Design the soft back of a robot hand's palm. Heights are from the hand's end, depths from its middle plane toward the back.

It lies on a hard liner, whose face reaches 22.4 mm deep and some 84 mm wide. The liner ends at about 100 mm height in the middle and at 75 to 77 mm at the sides. A hard inset, 39 × 50 mm, sits in the middle, from 31.5 to 81 mm, in a recess of the liner that is 1.1 mm wider all round and has its floor at depth 20.2 mm. The wrist collar's wavy rim lies below, at 16.8 to 21.2 mm.

At both sides the palm's soft pad meets yours at depth 3.2 mm; lower down on the thumb's side a bellows does, at 7 mm from height 30 to 61 mm. On the little finger's side a tongue of that pad, 2 mm long, stands behind the seam from 23 to 75 mm and must be held down.

The knuckles lie 92 to 109 mm up, and fingers stretch back 20° there. The outer fingers spread 40° outward about axes at 75 mm (little) and 85 mm (index). Nothing may block them or pinch. People touch this surface; it gets bumped. 500 a year.

Fingers have to push this part aside, yet it must not shift on the liner. I injection-mould it in TPE straight over the PC-ABS liner, so the liner holds it without screws or glue.

The skin is 1.4 mm thick. In the middle it runs on to about 114 mm, some 14 mm past the liner, and that free rim bends when a finger stretches back. Its upper edge is rounded off.

At the sides the wall stops at about 90 mm on the little finger's side and 95 mm on the index finger's. Slits in the seam start at 82.5 and 87.8 mm, so the corners part as an outer finger spreads.

Along the little finger's edge I thin the skin to a 0.6 mm lap over the pad's tongue, which holds that down. The lower edge keeps 0.35 mm from the collar, and the skin slopes down to the inset all round. Three shallow flutes, 0.45 mm deep, run up to the rim.

The part in build123d (millimetres):

```python
"""Back cover. Soft, moulded over the liner: its wings and the rim behind the knuckles stand free of the liner and give way to the fingers."""

import functools
import itertools
import math
from build123d import *

FAR = 60
PALM_ROWS = [  # height, left, right, palm side, back, fullness of the palm side and of the back
    (10, -24.2, 24, -16.9, 20.4, 2.5, 2.5), (20, -29.4, 28.2, -17.5, 22.2, 2.6, 2.5), (30, -34.2, 33, -17.2, 23.8, 2.8, 2.5),
    (40, -38, 36.8, -16.6, 24.4, 3.1, 2.5), (50, -40.9, 39.5, -15.9, 24.3, 3.4, 2.5), (60, -42.9, 41.1, -15.2, 23.9, 3.7, 2.6),
    (70, -44.1, 41.9, -14.5, 23.4, 4, 2.7), (80, -44.6, 42.1, -13.7, 22.5, 4.3, 3), (90, -44.6, 42, -12.7, 20.3, 4.6, 3.6),
    (100, -44.3, 41.7, -11.3, 17.4, 4.8, 4.5), (110, -43.8, 41.3, -9.9, 15.3, 5, 5.2), (120, -43.2, 40.8, -8.5, 14.3, 5, 5.5),
]
PALM_MID = 2.5
SKIN_T = 1.4
SEAM = 0.1
COVER_GAP = 0.35
COVER_EDGE = [(-46, 91), (-42.5, 99), (-37, 105.4), (-26.4, 110.4), (-12, 113.2), (5, 114.4), (22, 113), (32, 110), (38, 104), (43.5, 93)]
RIM_BLEND, RIM_SPAN = (1.8, 0.6), (-41, 38.5)  # along the upper edges of pad and cover: width and depth, and from where to where in x
PART_Y, GAITER_Y = 3.2, 7  # the seam between palm side and back
WINGS = {  # behind each slit the back cover's edge sweeps up, as seen from the side
    -1: [(0, 90.4), (8.3, 90.4, 3), (11.4, 94, 4), (11.4, 125)], 1: [(0, 95.3), (8.3, 95.3, 3), (11.4, 100, 6), (11.4, 125)],
}
SLIT_W, SLITS = 1.1, {-1: 82.5, 1: 87.8}  # where each slit ends
GAITER_PART = [(PART_Y, 71), (GAITER_Y, 61), (GAITER_Y, 30), (PART_Y + 1, 12)]
FLUTES, FLUTE_R, FLUTE_DEPTH = [(-15, -23), (-1, -1), (14, 21)], 30, 0.45  # x at the inset and at the rim
INSET = [(-18, 31.5, 8), (18, 31.5, 8), (20, 52, 120), (17, 81, 7), (-17, 81, 7), (-20, 52, 120)]
INSET_FLOOR, INSET_SINK, INSET_BEVEL, INSET_LIP, INSET_DRAFT = 20.2, 0.7, 2.8, 1, 1.5
CARRIER_WALLS = {-1: 75, 1: 76}  # the first is the height at which the pad's tongue ends, on the little finger's side; the second is not used here
LAP_FOOT = 23
LAP_T = 0.6
LAP_L = 2
COLLAR_LOW = 16.8
COLLAR_HIGH = 21.2
WAVE_Y, WAVE_TOP, WAVE_FOOT = 3.5, 6, 14


def turn(angle):
    return math.cos(math.radians(angle)), math.sin(math.radians(angle))


def outline(points, plane=Plane.XY):
    """A polygon; a third number rounds that corner."""
    with BuildSketch() as sketch:
        Polygon(*[p[:2] for p in points], align=None)
        for u, v, radius in (p for p in points if len(p) > 2):
            fillet(sketch.vertices().sort_by_distance((u, v, 0))[0], radius)
    return plane * sketch.sketch


def arch(points, closing, plane=Plane.XZ):
    """A face bounded by a spline through the points and straight lines through the closing ones."""
    with BuildSketch() as sketch:
        with BuildLine():
            Spline(*points)
            Polyline(points[-1], *closing, points[0])
        make_face()
    return plane * sketch.sketch


def oval(z, x0, x1, y0, y1, mid, front, back, angle):
    """A point of a section that is widest at mid; front and back say how full it is (2 is an ellipse)."""
    c, s = turn(angle)
    full, depth = (back, y1 - mid) if s > 0 else (front, mid - y0)
    r = (abs(c) ** full + abs(s) ** full) ** (-1 / full)
    return Vector((x0 + x1) / 2 + (x1 - x0) / 2 * r * c, mid + depth * r * s, z)


def ring(points):
    return Wire([Edge.make_spline(points, periodic=True, parameters=list(range(len(points) + 1)))])


def palm_row(z, wall=0.0):
    """The skin's section at any height, set in by wall."""
    k = min(max(int((z - PALM_ROWS[0][0]) // 10), 1), len(PALM_ROWS) - 3)
    near = PALM_ROWS[k - 1:k + 3]
    weight = lambda row, at: math.prod((at - other[0]) / (row[0] - other[0]) for other in near if other is not row)
    value = lambda i, at: sum(row[i] * weight(row, at) for row in near)
    edges = [value(i, z) + wall * way * math.hypot(1, value(i, z + 0.5) - value(i, z - 0.5)) for i, way in ((1, 1), (2, -1), (3, 1), (4, -1))]
    return (z, *edges, PALM_MID, value(5, z), value(6, z))


@functools.cache
def palm_form(wall=0.0):
    return Solid.make_loft([ring([oval(*palm_row(row[0], wall), 90 + 7.5 * k) for k in range(48)]) for row in PALM_ROWS])


def skin_y(x, z, side):
    """Depth of the skin on the palm side (-1) or the back (1)."""
    _, x0, x1, y0, y1, mid, front, back = palm_row(z)
    full, depth = (back, y1 - mid) if side > 0 else (front, y0 - mid)
    return mid + depth * (1 - abs((2 * x - x0 - x1) / (x1 - x0)) ** full) ** (1 / full)


def furrow(points, side, radius, depth, ends=(True, True)):
    """A round furrow in the skin along the points (x, z), which fades out at its ends."""
    line, path = Edge.make_spline([Vector(x, 0, z) for x, z in points]), []
    for k in range(13):
        x, _, z = line @ (k / 12)
        y = skin_y(x, z, side)
        normal = Vector(skin_y(x - 0.1, z, side) - skin_y(x + 0.1, z, side), 0.2, skin_y(x, z - 0.1, side) - skin_y(x, z + 0.1, side)).normalized() * side
        fade = min([1] + [0.34 * steps - 0.3 for steps, fades in zip((k, 12 - k), ends) if fades])
        path.append(Vector(x, y, z) + normal * (radius - depth * fade))
    path = Edge.make_spline(path)
    return Solid.make_loft([Wire.make_circle(radius, Plane(path @ (k / 12), x_dir=(path % (k / 12)).cross(Vector(0, side, 0)).cross(path % (k / 12)), z_dir=path % (k / 12))) for k in range(13)])


def rim_blend(points, side):
    """What rounds off the skin's upper edge along the points (x, z); it fades out at the flanks."""
    line, (width, depth), sections = Edge.make_spline([Vector(x, 0, z) for x, z in points]), RIM_BLEND, []
    places = [k / 32 for k in range(33) if RIM_SPAN[0] < (line @ (k / 32)).X < RIM_SPAN[1]]
    for k, t in enumerate(places):
        rim, inward = line @ t, (line % t).cross(Vector(0, -1, 0))
        on_skin = lambda at: at + Vector(0, skin_y(at.X, at.Z, side), 0)
        along, lift = (on_skin(rim + inward * width) - on_skin(rim)) / width, max(1 - min(k, len(places) - 1 - k) / 2, 0) * (depth + 0.3)
        at = lambda u, v: on_skin(rim) + along * u + Vector(0, side * (v + lift), 0)
        corners = [at(width, 0.2), at(width, 1), at(-0.6, 1), at(-0.6, -2 * depth)]
        sections.append(Wire([*(Edge.make_line(a, b) for a, b in itertools.pairwise(corners)), Edge.make_bezier(corners[-1], at(0, -depth / 2), corners[0])]))
    return Solid.make_loft(sections)


def under_wave(gap):
    """All that lies under the collar's rim, from the side."""
    with BuildSketch() as sketch:
        with BuildLine():
            ends = []
            for side in (-1, 1):
                top, foot = (WAVE_Y + side * WAVE_TOP, COLLAR_HIGH + gap), (WAVE_Y + side * WAVE_FOOT, COLLAR_LOW + gap)
                third = (foot[0] - top[0]) / 3
                Bezier(top, (top[0] + third, top[1]), (foot[0] - third, foot[1]), foot)
                Polyline(foot, (side * FAR, foot[1]), (side * FAR, 0), (0, 0))
                ends.append(top)
            Line(*ends)
        make_face()
    return Plane.YZ * sketch.sketch


@functools.cache
def cover_side(gap):
    """All that lies behind the seam between the palm side and the back."""
    with BuildPart() as room:
        for side in (-1, 1):
            low = GAITER_PART if side > 0 else [(PART_Y, 12)]
            seam = [(PART_Y, 2 * FAR + 5), *low, (low[-1][0], 0)]
            extrude(outline([(y + gap, z) for y, z in seam] + [(FAR, 0), (FAR, 2 * FAR + 5)], Plane.YZ), amount=FAR, dir=(side, 0, 0))
    return room.part


def slits():
    """In the seam at each side; the soft lips part there as the outer finger spreads."""
    with BuildPart() as cuts:
        for side, end in SLITS.items():
            with BuildSketch(Plane.YZ):
                with Locations((PART_Y, end + FAR / 2)):
                    SlotOverall(FAR, SLIT_W, rotation=90)
            extrude(amount=side * FAR)
    return cuts.part


def lap_room(play):
    """Under the lap of the back cover: the pad's tongue, and with play the rebate that takes it."""
    end, low, high = PART_Y + LAP_L + play, LAP_FOOT - play, CARRIER_WALLS[-1] + play
    with BuildPart() as room:
        extrude(outline([(PALM_MID, low), (end, low), (end, high), (PALM_MID, high)], Plane.YZ), amount=FAR, dir=(-1, 0, 0))
        add(palm_form(LAP_T + SEAM - play), mode=Mode.INTERSECT)
    return room.part


def inset_outline(grow, y):
    with BuildSketch() as sketch:
        add(outline(INSET))
        offset(amount=grow)
    return Plane.XZ.offset(-y) * sketch.sketch


def inset_recess(more=0.0):
    with BuildPart() as recess:
        loft([inset_outline(SEAM + more + up * math.tan(math.radians(INSET_DRAFT)), INSET_FLOOR + up) for up in (0, 5)])
    return recess.part


def inset_bevel():
    """The skin slopes down to the inset all round."""
    edge = inset_outline(0, 0).face().outer_wire()
    places = [(edge @ (k / 60), (edge % (k / 60)).cross(Vector(0, 1, 0))) for k in range(60)]
    places = [(at, out if out.dot(at - edge.center()) > 0 else -out) for at, out in places]
    around = lambda part, y=None: ring([p + Vector(0, y or skin_y(p.X, p.Z, 1) - INSET_SINK * (1 - part), 0) for at, out in places for p in [at + out * INSET_BEVEL * part]])
    return Solid.make_loft([around(-0.3, INSET_FLOOR + 0.1), around(-0.1), around(1.3), around(1.3, FAR)], ruled=True)


with BuildPart() as room:
    add(palm_form(SKIN_T))
    add(inset_recess(INSET_LIP), mode=Mode.SUBTRACT)
with BuildPart() as cover:
    add(palm_form())
    add(cover_side(SEAM / 2), mode=Mode.INTERSECT)
    extrude(under_wave(COVER_GAP), amount=FAR, both=True, mode=Mode.SUBTRACT)
    extrude(arch(COVER_EDGE, [(FAR, COVER_EDGE[-1][1]), (FAR, 0), (-FAR, 0), (-FAR, COVER_EDGE[0][1])]), amount=FAR, both=True, mode=Mode.INTERSECT)
    for side, edge in WINGS.items():
        extrude(outline([*edge, (0, edge[-1][1])], Plane.YZ), amount=FAR, dir=(side, 0, 0), mode=Mode.SUBTRACT)
    for low, high in FLUTES:
        add(furrow([(low, 83), ((low + high) / 2, 100), (high, 118)], 1, FLUTE_R, FLUTE_DEPTH, (True, False)), mode=Mode.SUBTRACT)
    add([room.part, slits(), inset_recess()], mode=Mode.SUBTRACT)
    for cut in (lap_room(SEAM), inset_bevel(), rim_blend(COVER_EDGE, 1)):
        add(cut, mode=Mode.SUBTRACT)

result = cover.part
```
